Inside a small hinge, this sliding piece clicks a tilting head into its level position by pressing into a V groove, 1.5 mm wide and 0.75 mm deep with 45 degree flanks, which runs upright at level across the end of a 3.98 mm shaft. Measured back from that shaft's end face, a bush with a 4.05 mm bore surrounds the joint up to 0.35 mm, then comes a 5 mm H7 bore, entered from below at 3.9 mm by a fixed upright 2 mm dowel, 0.6 mm to one side of the axis and ending 1.5 mm above it, that must keep the piece from turning; a spring 4.6 mm across (10.5 mm free, 12.7 N/mm) stands on a seat at 13.55 mm. The click should take about 90 mN m either way, with about 30 N at rest, half a millimetre of lift and under 1 degree of play, in greased service, for 1,000 hinges a year.

A chisel nose with 45 degree flanks and a 0.5 mm crest sits 0.5 mm deep in the V, which is the lift asked for. At 30 N and a friction of 0.1, the flanks give 30 × 1.22 × 1.9 mm = 70 mN m; friction on the dowel and in the hinge supplies the rest.

The spring needs 8.15 mm for 30 N, which leaves 5.9 mm for the cam. Its nose is 3.9 mm across to enter the bush, its body 4.9 mm. That 0.1 mm of play lets it follow the dowel without wedging.

The tail is a fork, 2.02 mm wide and offset 0.6 mm to match the dowel. Over some 3.5 mm of contact, 0.02 mm of gap is 0.3 degrees each way. A depth of 3.4 mm leaves 0.4 mm to the dowel at full lift.

Short line contacts call for hardened 420. The fork is milled on a long blank, the nose turned and milled; body and fork are ground after hardening.

The part in build123d (millimetres):

```python
"""Detent cam. A chisel nose on a forked slider; z = 0 at the crest, which at rest is 0.5 mm inside the shaft's end face; x runs along the upright dowel."""

from build123d import *

CREST = 0.5
SEAT_D = 5
CAM_D, CAM_L, CAM_NOSE_D, CAM_EDGE = SEAT_D - 0.1, 5.9, 3.9, 0.2  # the cam floats in its seat and follows the dowel
KEY_AT = (3.75, 0.6)
KEY_D = 2
FORK_W, FORK_DEPTH = KEY_D + 0.02, 3.4  # its ground fork slides on the dowel, with 0.6 degrees of play
CAM_NOSE_L = (CAM_NOSE_D - CREST) / 2
UP = (Align.CENTER, Align.CENTER, Align.MIN)


def turned(*profile):
    """A piece turned about z, from its (radius, z) corners."""
    with BuildPart() as piece:
        with BuildSketch(Plane.XZ):
            with BuildLine():
                Polyline(*profile, close=True)
            make_face()
        revolve(axis=Axis.Z)
    return piece.part


r, nose = CAM_D / 2, CAM_NOSE_D / 2
with BuildPart() as cam:
    add(turned((0, -CAM_L), (r - CAM_EDGE, -CAM_L), (r, CAM_EDGE - CAM_L), (r, -CAM_NOSE_L), (nose, -CAM_NOSE_L), (nose, 0), (0, 0)))
    with BuildSketch(Plane.YZ):
        Polygon((CREST / 2, 0), (nose, -CAM_NOSE_L), (CAM_NOSE_D - CREST / 2, 0), align=None)
        mirror(about=Plane.YZ)
    extrude(amount=CAM_D, both=True, mode=Mode.SUBTRACT)
    with Locations((0, KEY_AT[1], -CAM_L)):
        Box(2 * CAM_D, FORK_W, FORK_DEPTH, align=UP, mode=Mode.SUBTRACT)

result = cam.part
```
